The first gear of a small toy drive sits on the motor's shaft and must never slip on it. Datum: the inner face of the gearbox lid, through which the shaft enters.

- Shaft: smooth, 1.99 to 2.00 in diameter, reaching 6.5 from the lid.
- It drives a 30-tooth plastic gear on an axis 10.5 away at 2.5 to 1: module 0.5, pressure angle 20 degrees, profile shift -0.3. That gear's face lies between 0.7 and 2.2 from the lid.
- A second gear on the same axis, 7.85 in tip radius, begins 5.05 from the lid.
- Speed 3,150 rpm; torque 0.5 mN m running, 2.4 mN m stalled.
- It should run quietly without grease, and go on with a simple push.
- Yearly need: 20,000.

A ratio of 2.5 against 30 teeth means 12 teeth. At 20 degrees so few would be undercut, so the profile is shifted by +0.3. This also balances the mate's -0.3 and keeps the centres at 10.5.

Acetal runs dry and quietly, and moulding forms teeth and bore together. The stalled tooth force is only 2.4 / 3 = 0.8 N, so the grip on the shaft decides the design. The bore is 1.94, held between 1.905 and 1.97, which leaves 0.02 to 0.095 of interference. Even the loosest pair should hold about 25 mN m after the plastic has relaxed, ten times the stall torque. That is an estimate, to be tested.

A length of 4 gives the bore its grip. Set 0.2 off the lid, the gear ends at 4.2, clear of the second gear. A 0.3 chamfer at one end leads the shaft in, and 1.55 mm of wall remains under the teeth.

The model, in OpenSCAD:

```openscad
// Pinion. z points towards the lid: z = 0 is the far end, 4.2 from the lid, and the chamfered end faces the lid.

$fn = 96;
eps = 0.01;

bore_chamfer = 0.3;
gear_module = 0.5;
pressure_angle = 20;
backlash = 0.12;
pinion_teeth = 12;
shift = 0.3;
root_round = 0.12;
pinion_l = 4;
pinion_bore = 1.94;
arc_steps = 12;  // segments in each flank and root arc

function polar(radius, angle) = radius * [cos(angle), sin(angle)];

// Points of the arc from a through m to b.
function arc(a, m, b) =
    let (
        u = m - a,
        v = b - m,
        half_sweep = atan2(u.x * v.y - u.y * v.x, u * v),
        chord = b - a,
        centre = (a + b) / 2 + [-chord.y, chord.x] / (2 * tan(half_sweep)),
        d = a - centre
    )
    [for (i = [0 : arc_steps])
        let (t = 2 * half_sweep * i / arc_steps)
        centre + [d.x * cos(t) - d.y * sin(t), d.x * sin(t) + d.y * cos(t)]];

// Involute spur teeth, with a gap on the x axis.
module gear_outline(teeth, shift = 0) {
    pitch_r = gear_module * teeth / 2;
    base_r = pitch_r * cos(pressure_angle);
    tip_r = pitch_r + gear_module * (1 + shift);
    root_r = pitch_r - gear_module * (1.25 - shift);
    thickness = gear_module * (PI / 2 + 2 * shift * tan(pressure_angle)) - backlash / 2;

    function half_angle(r) =
        let (roll = acos(min(base_r / r, 1)))
        (thickness / (2 * pitch_r) + tan(pressure_angle) - tan(roll)) * 180 / PI
            - pressure_angle + roll;

    foot_r = root_r + root_round;
    start_r = max(base_r, foot_r);
    middle_r = (start_r + tip_r) / 2;
    step = 360 / teeth;
    foot = half_angle(start_r);

    polygon([
        for (k = [0 : teeth - 1])
            let (middle = (k + 1 / 2) * step)
            each concat(
                arc(polar(start_r, middle - foot),
                    polar(middle_r, middle - half_angle(middle_r)),
                    polar(tip_r, middle - half_angle(tip_r))),
                arc(polar(tip_r, middle + half_angle(tip_r)),
                    polar(middle_r, middle + half_angle(middle_r)),
                    polar(start_r, middle + foot)),
                arc(polar(foot_r, middle + foot),
                    polar(root_r, middle + step / 2),
                    polar(foot_r, middle + step - foot))
            )
    ]);
}

difference() {
    linear_extrude(pinion_l)
        gear_outline(pinion_teeth, shift);
    translate([0, 0, -eps])
        cylinder(h = pinion_l + 2 * eps, d = pinion_bore);
    translate([0, 0, pinion_l - bore_chamfer])
        cylinder(h = bore_chamfer + eps, r1 = pinion_bore / 2, r2 = pinion_bore / 2 + bore_chamfer + eps);
}
```
